At each end of a window cleaning robot, a sprung shell slides 3 mm inward on meeting a frame, takes 60 N at its stop and carries two corner brackets. From the robot's centre and the glass (x across, y outward, mm), it slides on a deck 54.3 high, beneath a cover rim at 56.8, on 4 mm square hooks at (±60, 108), barbed at 56.65, and 4 mm pegs at (±108, 71); springs 6 mm wide at x = ±72 and switch levers at x = ±65, all about 29 high, press on it at y = 119, the housing's end wall stands at y = 114.9, and side panels end at y = 61. Brackets are screwed on from above, their tops 40 high, at (±109, 97) and (±97, 109), and each has a cap, 14.7 to 41.5 high, that closes the shell's corner from 3.1 mm outside the roller's axis; 17 mm rollers at (±115, 115), up to 14.3 high, must lead the shell, the wiping plate below rises to 6.2, and 200,000 are needed yearly.

This is a large visible shell with guides, stops and screw seats, needed in great numbers, so I mould it in ABS with 2 mm walls.

The skirt is 243 mm wide, from 7 to 56.5 mm high. Its sides end at y = 65, so 1 mm is left to the panels after the full stroke. Corner pods reach 122.7 mm, still behind the rollers at 123.5 mm, and 22 mm openings clear the rollers. The pods' noses are open above these, and the brackets' caps close them.

A flange, 54.5 to 56.5 mm high, runs between deck and barbs. Its slots are 7 mm long for 4 mm hooks and pegs, which gives the 3 mm stroke. The hook slots are 4.4 mm wide and guide it; the peg slots are 5.2 mm wide, so one corner can give alone.

Two ribs beside each spring lead its end in. They stand 3 mm off the housing wall and share the 60 N with the ends of the slots; alone, the four ribs would take 15 N each in a central knock. The bracket screws sit in deep bosses with a 2 mm floor, reached from above.

The part in CadQuery (millimetres):

```python
"""Bumper."""

import math
import cadquery as cq

DRAFT, FINE_DRAFT, SHUT_DRAFT = 1, 0.6, 3  # on the skirt and the screw bosses; on the pods and the skirt's ends; on the roller openings, where the mould's halves shut on each other
CORNER_R = 1
SIDES = (1, -1)  # right and left, or front and rear
CLEAR = 3.3
HEAD_ROOM = 7
FLOOR_Z = 7
SEAM_Z = 32
HOUSING_Y = 114.9
BODY_W, BODY_R, BUMPER_T = 243, 28, 2
BUMPER_END, BUMPER_TOP, BUMPER_CHAMFER, BUMPER_TRAVEL = 65, 56.5, 3.5, 3
FLANGE_X, FLANGE_Y, FLANGE_CORNER = 102, 104, 186  # inner edge of the flange that slides on the deck
HOOK_AT = (60, 108)
PEG_AT = (108, 71)
PEG_D = 4
POD_W, POD_NOSE, POD_TOP, POD_SLOPE, POD_BLEND = 16, 3, 42, 25, 8
BUMPER_SPRING_X = 72
BUMPER_SPRING_D = 6
BUMPER_SPRING_Z = SEAM_Z - 3.3
CORNER = 115
ROLLER_ROOM = 22
POST_Z = 14.7
POST_SCREW = (-17, 8.5)
POST_TOP = 40


def level(z):
    return cq.Workplane("XY", origin=(0, 0, z))


def lean(height, degrees=DRAFT):
    return height * math.tan(math.radians(degrees))


def pins(places, d, root, tip, degrees=FINE_DRAFT):
    """Round bosses, d across at the tip and wider toward the root."""
    height = abs(tip - root)
    cone = cq.Solid.makeCone(
        d / 2 + lean(height, degrees), d / 2, height, cq.Vector(0, 0, root), cq.Vector(0, 0, tip - root)
    )
    return cq.Workplane("XY").pushPoints(places).eachpoint(lambda place: cone.moved(place))


def at_corner(x, y):
    place = cq.Location((CORNER, CORNER, 0), (0, 0, 1), 45) * cq.Location((x, y, 0))
    return place.toTuple()[0][:2]


def pod(inset):
    """The corner pod, from inside the skirt out to its nose."""
    root, nose, top = -16, POD_NOSE + inset, POD_TOP - inset / math.cos(math.radians(POD_SLOPE))
    slope = cq.Plane((POD_NOSE, 0, top), (0, 1, 0), (lean(1, POD_SLOPE), 0, 1))
    return (
        level(FLOOR_Z)
        .center((root + nose) / 2, 0)
        .rect(nose - root, POD_W - 2 * inset)
        .extrude(BUMPER_TOP, taper=FINE_DRAFT)
        .cut(cq.Workplane(slope).rect(100, 100).extrude(60))
        .faces(">Z")
        .edges("<Y or >Y")
        .fillet(3.5 - inset)
    )


def skirt(inset):
    """The bumper's outside as a solid with its right pod, or the room in it."""
    top, half = BUMPER_TOP - inset, BODY_W / 2 - inset
    outline = cq.Sketch().rect(2 * half, 2 * half).vertices().fillet(BODY_R - inset)
    body = (
        level(FLOOR_Z)
        .placeSketch(outline)
        .extrude(top - FLOOR_Z, taper=DRAFT)
        .faces(">Z")
        .edges()
        .chamfer(BUMPER_CHAMFER - 0.6 * inset)
    )
    if inset:
        body = body.edges("#Z exc <Z").fillet(BUMPER_T)
    body = body.union(pod(inset).rotate((0, 0, 0), (0, 0, 1), 45).translate((CORNER, CORNER, 0)))

    round_centre = BODY_W / 2 - BODY_R

    def on_wall(p):
        radius = BODY_R - inset - lean(p.z - FLOOR_Z)
        return abs(math.hypot(p.x - round_centre, p.y - round_centre) - radius) < 0.05

    root = [
        e
        for e in body.edges().vals()
        if FLOOR_Z + 1 < e.Center().z < POD_TOP + 6
        and e.Center().x > 100
        and e.Center().y > 100
        and on_wall(e.startPoint())
        and on_wall(e.endPoint())
    ]
    return body.newObject(root).fillet(POD_BLEND + inset)


POST_SCREWS = [at_corner(POST_SCREW[0], s * POST_SCREW[1]) for s in SIDES]
FLANGE_Z = BUMPER_TOP - BUMPER_T

# the right half, as far back as the skirt's end
right_half = (
    cq.Workplane("YZ")
    .polyline([
        (BUMPER_END + lean(-SEAM_Z, FINE_DRAFT), 0),
        (BODY_W, 0),
        (BODY_W, 2 * SEAM_Z),
        (BUMPER_END + lean(SEAM_Z, FINE_DRAFT), 2 * SEAM_Z),
    ])
    .close()
    .extrude(BODY_W)
)
bumper = skirt(0).cut(skirt(BUMPER_T)).intersect(right_half)

# the flange's inner edge
bumper = bumper.cut(
    level(FLANGE_Z - 1)
    .polyline([
        (0, 0),
        (FLANGE_X, 0),
        (FLANGE_X, FLANGE_CORNER - FLANGE_X),
        (FLANGE_CORNER - FLANGE_Y, FLANGE_Y),
        (0, FLANGE_Y),
    ])
    .close()
    .extrude(2 * BUMPER_T)
)

# guide slots; their ends are the stops, and the wide outer ones let one corner give alone
bumper = bumper.cut(
    level(FLANGE_Z)
    .center(HOOK_AT[0], HOOK_AT[1] + BUMPER_TRAVEL / 2)
    .rect(PEG_D + 0.4, PEG_D + BUMPER_TRAVEL)
    .extrude(BUMPER_T)
).cut(
    level(FLANGE_Z)
    .center(PEG_AT[0], PEG_AT[1] + BUMPER_TRAVEL / 2)
    .slot2D(BUMPER_TRAVEL + PEG_D, PEG_D + 1.2, 90)
    .extrude(BUMPER_T)
)

bumper = bumper.union(pins(POST_SCREWS, HEAD_ROOM + 2.6, FLANGE_Z, POST_TOP, DRAFT))
bumper = (
    bumper.edges("%CIRCLE")
    .filter(lambda e: abs(e.Center().z - FLANGE_Z) < 0.01 and (e.startPoint() - e.endPoint()).Length < 0.001)
    .fillet(CORNER_R)
)
bumper = bumper.cut(pins(POST_SCREWS, HEAD_ROOM - 0.6, BUMPER_TOP, POST_TOP + BUMPER_T, DRAFT))
bumper = bumper.cut(level(POST_TOP).pushPoints(POST_SCREWS).circle(CLEAR / 2).extrude(BUMPER_T))

# the spring's end is led in between these, and they take a knock to the housing
stop_y = HOUSING_Y + BUMPER_TRAVEL - lean(FLANGE_Z - 1 - SEAM_Z, 0.5)
narrow = 2.6 / 2 - 2 / math.tan(math.radians(76))
for s in SIDES:
    x = BUMPER_SPRING_X + s * (BUMPER_SPRING_D / 2 + 1.2)
    bumper = bumper.union(
        level(FLANGE_Z - 1)
        .polyline([
            (x - narrow, stop_y),
            (x + narrow, stop_y),
            (x + 2.6 / 2, stop_y + 2),
            (x - 2.6 / 2, stop_y + 2),
        ])
        .close()
        .extrude(BUMPER_SPRING_Z - BUMPER_SPRING_D - FLANGE_Z, taper=0.5)
    )

bumper = bumper.cut(pins([(CORNER, CORNER)], ROLLER_ROOM, 0, POST_Z, SHUT_DRAFT))

result = bumper.mirror("YZ", union=True)
```
